- Hangs a nozzle bar's vertical tube under a drone's motor.
- Datum: the motor's axis; heights are from the arm's axis.
- Above are four metal bosses, 9 mm across, which end at z = -35 and have M4 threads at (±12, ±12).
- The fairing round it has a floor with its inner face at z = -43 and its outer face at z = -45. A 23 mm hole in it is centred on the axis.
- The tube is 14.3 mm outside and its top belongs at z = -52. An M4 bolt crosses it at z = -80.
- Tube, bar and three nozzles weigh about 0.25 kg, mostly near z = -200. Landing doubles that, and the rotor shakes it all the time.
- A mechanic must be able to change a bent tube with the fairing in place.
- Fertiliser and pesticide run over it. 4,800 a year.

The tube has to come off from below while the fairing stays on, so the socket reaches down through the fairing's hole and takes its cross bolt underneath, at z = -80.

It is moulded in glass-filled nylon, which doesn't corrode and makes flange and sleeve in one shot. The flange is 34 mm square and 3.5 mm thick. Button-head screws under it end about 2 mm above the fairing's floor. The sleeve is 22.3 mm across at the flange and tapers by 0.6°, which leaves about 0.4 mm all round in the 23 mm hole.

The tube enters 41 mm, nearly three diameters, which limits how far it can tilt. The core tapers by 0.5° a side, so that it draws. A bore left with that taper would have too much play for a tube that is always shaken: 0.15 mm at the web but 0.87 mm at the mouth, so the tube would rock 0.7° each way and the bar nearly 2 mm. The bolt would have to squeeze the closed sleeve by 0.6 mm to grip the tube, which could crack it at the bolt hole. So the core is only 13.5 mm across at the web and 14.2 mm at the mouth, and a flat-ended reamer opens the bore to a parallel 14.4 mm, right down to the web. That leaves 0.1 mm of play: the tube tilts less than 0.2° and the bar moves about 0.4 mm each way, and the bolt grips after squeezing the sleeve by 0.1 mm. A 3 mm web at z = -52 stops the tube at its height, and above it a second core hollows out the flange's middle, so there is no thick lump to sink. Walls run from 3 to 4.2 mm as moulded. The bolt hole lies across the draw and is drilled.

The model, in FreeCAD:

```python
"""Stem socket."""

import math
import FreeCAD as App
import Part
from FreeCAD import Vector

DRAFT = 1
STEM_SCREWS = [(u, v) for u in (-12, 12) for v in (-12, 12)]
STEM_Z = -35
STEM_SOCKET_END = -93
STEM_D = 14.287
STEM_TOP = -52
STEM_PIN_Z = -80
CLEARANCE = {3: 3.4, 4: 4.5, 5: 5.5, 6: 6.6, 8: 9}


def tan(degrees):
    return math.tan(math.radians(degrees))


def oblong(x0, x1, y0, y1, radius, z):
    """A wire round a rectangle with rounded corners, at height z."""
    centres = [
        (x1 - radius, y1 - radius),
        (x0 + radius, y1 - radius),
        (x0 + radius, y0 + radius),
        (x1 - radius, y0 + radius),
    ]
    arcs = [
        Part.makeCircle(radius, Vector(x, y, z), Vector(0, 0, 1), 90 * i, 90 * (i + 1))
        for i, (x, y) in enumerate(centres)
    ]
    edges = []
    for i, arc in enumerate(arcs):
        edges.append(Part.makeLine(arcs[i - 1].Vertexes[-1].Point, arc.Vertexes[0].Point))
        edges.append(arc)
    return Part.Wire(edges)


def boss(d, start, end, at=(0, 0), draft=0):
    """A round boss or pocket going down from start to end, d across at start."""
    height, foot, down = start - end, Vector(*at, start), Vector(0, 0, -1)
    if draft:
        return Part.makeCone(d / 2, d / 2 - height * tan(draft), height, foot, down)
    return Part.makeCylinder(d / 2, height, foot, down)


STEM_FLANGE = 3.5
STEM_SOCKET_D = 22
STEM_BOLT_HOLE = 4.2
STEM_BORE = 14.4  # reamed parallel, since a drafted bore would let the tube rock

# The flange narrows toward its underside
inset = STEM_FLANGE * tan(DRAFT)
flange = Part.makeLoft([
    oblong(-17, 17, -17, 17, 5, STEM_Z),
    oblong(-17 + inset, 17 - inset, -17 + inset, 17 - inset, 5 - inset, STEM_Z - STEM_FLANGE),
], True, True)

socket = flange.fuse(boss(STEM_SOCKET_D + 0.3, STEM_Z, STEM_SOCKET_END, draft=0.6)).removeSplitter()
socket = socket.cut(boss(STEM_D, STEM_Z, STEM_TOP + 3, draft=DRAFT))

# The inside corners: round the socket under the flange, and round the pocket's floor
inside_corners = [
    e for e in socket.Edges
    if e.Length > 30
    and any(abs(e.BoundBox.ZMin - z) < 0.01 and abs(e.BoundBox.ZMax - z) < 0.01
            for z in (STEM_Z - STEM_FLANGE, STEM_TOP + 3))
]
socket = socket.makeFillet(1.8, inside_corners)

holes = [boss(CLEARANCE[4], STEM_Z, STEM_Z - STEM_FLANGE, at) for at in STEM_SCREWS]
holes.append(Part.makeCylinder(STEM_BOLT_HOLE / 2, STEM_SOCKET_D + 1,
                               Vector(0, -STEM_SOCKET_D / 2, STEM_PIN_Z), Vector(0, 1, 0)))
for hole in holes:
    socket = socket.cut(hole)
socket = socket.cut(boss(STEM_BORE, STEM_TOP, STEM_SOCKET_END))  # a flat-ended reamer, right down to the web

result = socket
Part.show(result)
```
